Two loose wire bundles, 4.8 and 1.8 mm thick, pass through the middle of a robot joint and twist as it turns by up to ±270°. This part shields them from the motor shaft, which spins round it at 2,420 rpm, and carries the output's rotation to a sensor at the rear. Measured from the inner face of the output flange:
the flange's 25 mm bore runs 12 mm forward; the hollow motor shaft, 27 mm inside at its narrowest, ends 118.4 mm to the rear; a magnet ring with a 25 mm bore sits from 124 to 127.6 mm; and a ball bearing with a 25 mm bore from 128.5 to 132.5 mm. The magnet ring must slide for adjustment. Loads are slight, the joint is closed and greased, and 2,000 are needed a year.

With hardly any load, what counts is the room inside and the gap outside. Drawn aluminium tube already has a smooth bore, so only the outside of its ends is turned.

The middle is 26 mm thick, which leaves 0.5 mm all round to the spinning shaft. A 23 mm bore gives the wires space to twist loosely and leaves a wall of 1.5 mm, or 1 mm at the turned ends.

The front end is 25.04 mm in diameter over 12 mm and is pressed into the flange until the shoulder meets its inner face. That fixes both the tube's position and its rotation. From 123 mm on, the tail is turned to 24.99 mm, so that magnet ring and bearing slide on from behind and the ring can be set to its gap. The tail ends at 133 mm, just past the bearing. Both ends of the bore are chamfered 0.3 mm.

The model, in OpenSCAD:

```openscad
// Large through tube. Z points to the rear, and the output flange's inner face lies at z = 11.

$fn = 96;

CLOSE = 0.005;
PRESS = 0.005;

BEARING_WIDTH = 7;
WAVE = 1;

r = 13;  // outer radius of the through tube
collar = 18;  // whole height of the seam ring
floor = 116;  // the brake stands on it

BOARD = 1.6;
ENCODER_Z = 16;
CARRIER_TOP = 28;
SENSOR = 0.9;
AIR_GAP = 0.5;
OUTPUT_MAGNET_Z = ENCODER_Z + BOARD + SENSOR + AIR_GAP;
TUBE_WALL = 1.5;

journal = r - 0.5;
bore = r - TUBE_WALL;
flange_top = collar + 1;
lower_bearing = flange_top - BEARING_WIDTH;

step = floor + OUTPUT_MAGNET_Z - 1;
top = floor + CARRIER_TOP;
seat = journal + 4 * PRESS;
tail = journal - CLOSE;
shoulder = lower_bearing - WAVE;
foot = -1;
chamfer = 0.3;

module half_section() {
    polygon([
        [bore, foot + chamfer],
        [bore + chamfer, foot],
        [seat - chamfer, foot],
        [seat, foot + chamfer],
        [seat, shoulder],
        [r, shoulder],
        [r, step],
        [tail, step],
        [tail, top - chamfer],
        [tail - chamfer, top],
        [bore + chamfer, top],
        [bore, top - chamfer]
    ]);
}

rotate_extrude() half_section();
```
